- Joins the base of a rack robot to the foot of a column and carries one end of its lift shaft. 600 a year.
- Depth counts from the column's front face, height from the floor, in mm.
- Column: 120 deep, foot at 330; M6 threads at depths 40 and 80, heights 370, 492 and 610.
- Steel base pan, to be welded on: depth 0 to 207, height 40 to 162.
- Shaft, 25.4 thick, at (60, 266); its flange bearing has two M8 bolts, 76 apart and level.
- Behind one of each robot's two legs, four reducer screws at 35.4 each way from (127, 103) need a key from outside. The reducer's belt pulley, 92 across, turns 54 behind that leg's inner face.
- Cable bush for a 20 hole at (41, 110).
- Sensor arm, M6: (17, 182), (65, 182), (41, 60). Cover panels, M5: depths 48.5 and 158.5, heights 336 and 575.
- Worst load: 4.25 kN down from the pan, at depth 8, when the carriage hits its buffer.
- Dry warehouse, -10 to 40 °C.

Everything here meets one plane, so the leg is a flat plate, 207 x 615 mm. It is laser-cut from S235, which welds to the steel pan, then tapped, and powder coated after welding.

The load is no problem. At shaft height, 86 mm of solid width is left beside the holes and window: 4,250 / (86 x 6.35) = 8 MPa. The load acts 82 mm in front of the middle of that width, so it also bends the plate in its plane: 4,250 x 82 x 90 / 2,450,000 = 13 MPa. The front edge sees 21 MPa in all, and S235 yields at 235. The threads decide the thickness: 6.35 mm gives an M6 screw six turns, so sensor arm and panels need no loose nuts.

The column takes six 6.6 mm clearance holes. A 36 mm hole clears the shaft. Four 10 mm holes let a 5 mm key, 5.8 across its corners, through to the reducer's screws, so the motor comes off without cutting a weld. The screws themselves go in and out on the inside, with the belt pulley off. 13 mm holes would pass their 10 mm heads too, but a finger could then reach the pulley, which turns 60 mm behind the plate's outer face: ISO 13857 asks for 120 mm behind a round 13 mm hole, and for 20 mm behind one of 10.

Behind the column and above the pan, the plate only carries the cover panels. Three windows, 67 mm wide with 12 mm corners, take out about 0.8 kg there. The web between the lower two is kept 37 mm high for a panel screw.

CAD program (FreeCAD, mm):

```python
"""Leg. x is the depth from the column's front face less 255, y the height from the floor; z runs through the plate."""

import FreeCAD as App
import Part
from FreeCAD import Vector

T6 = 6.35
T10 = 9.53
CLEAR = {3: 3.4, 4: 4.5, 5: 5.5, 6: 6.6, 8: 9, 10: 11}  # ISO 273 medium holes
CABLE_HOLE = 25
BUSHES = {"Stand bush": (48, T6), "Leg bush": (20, 2 * T6), "Truck bush": (36, T10), "Arm bush": (36, T6), "Column bush": (CABLE_HOLE, 3),
          "Lid bush": (16, 3), "Cheek bush": (13, T6)}  # hole, length
COLUMN_Y = -195
COLUMN_D = 120
COLUMN_FRONT, COLUMN_REAR = COLUMN_Y - COLUMN_D / 2, COLUMN_Y + COLUMN_D / 2
RIB_YS = (-20, 20)
PAN_REAR = -48
PAN_BOTTOM = 40
PAN_FRONT = COLUMN_FRONT
LEG_TOP = 655
LEG_SCREW_ZS = (370, 492, 610)
LIFT_MOTOR_Y, LIFT_MOTOR_Z, LIFT_SHAFT_Z = -128, 103, 266  # 176 apart, for a 608-8M belt
LIFT_SHAFT_D = 25.4
LIFT_BOLTS = [(a * 35.4, b * 35.4) for a in (-1, 1) for b in (-1, 1)]  # PCD 100
BASE_CABLE_Y, BASE_CABLE_Z = -214, 110
LASER_ROOT_SCREWS = [(-24, 182), (24, 182), (0, 60)]
PANEL_ZS = {"lower": (222, 470), "upper": (515, 655)}
PANEL_SCREWS = [(-55, -10), (55, -10)]
PANEL_Y = (PAN_FRONT + PAN_REAR) / 2
SHAFT_D = 15.875


def rectangle(xs, ys, radius, t):
    """A plate of thickness t with rounded corners."""
    box = Part.makeBox(xs[1] - xs[0], ys[1] - ys[0], t, Vector(xs[0], ys[0], 0))
    corners = [e for e in box.Edges if abs(e.CenterOfMass.z - t / 2) < 1e-4]
    return box.makeFillet(radius, corners)


def about(size, middle=0):
    return middle - size / 2, middle + size / 2


def plate_holes(points, d, t):
    return [Part.makeCylinder(d / 2, t, Vector(x, y, 0)) for x, y in points]


FLANGE_BEARINGS = {"Lift": (LIFT_SHAFT_D, 76, 8, 60, 25), "Cross": (SHAFT_D, 63.5, 6, 43, 18)}  # bore, bolt centres (PFL205, PFL203), bolt, housing, high
LEG_WINDOW_ZS = ((235, 318), (355, 457), (590, 640))  # behind the panels

centres, bolt = FLANGE_BEARINGS["Lift"][1:3]
leg = rectangle((PAN_FRONT, PAN_REAR), (PAN_BOTTOM, LEG_TOP), 6, T6)
cuts = plate_holes([(COLUMN_Y + y, z) for y in RIB_YS for z in LEG_SCREW_ZS], CLEAR[6], T6)
cuts += plate_holes([(COLUMN_Y, LIFT_SHAFT_Z)], 36, T6)
cuts += plate_holes([(COLUMN_Y + y, LIFT_SHAFT_Z) for y in about(centres)], CLEAR[bolt], T6)
cuts += plate_holes([(LIFT_MOTOR_Y + y, LIFT_MOTOR_Z + z) for y, z in LIFT_BOLTS], 10, T6)  # a key reaches the reducer's screws here, but no finger reaches the pulley
cuts += plate_holes([(BASE_CABLE_Y, BASE_CABLE_Z)], BUSHES["Leg bush"][0], T6)
for zs in LEG_WINDOW_ZS:
    cuts.append(rectangle((COLUMN_REAR + 2, PAN_REAR - 18), zs, 12, T6))
cuts += plate_holes([(BASE_CABLE_Y + y, z) for y, z in LASER_ROOT_SCREWS], 6, T6)
cuts += plate_holes([(PANEL_Y + y, sum(zs) / 2 + z) for zs in PANEL_ZS.values() for y, z in PANEL_SCREWS], 5, T6)

result = leg.cut(cuts)
Part.show(result)
```
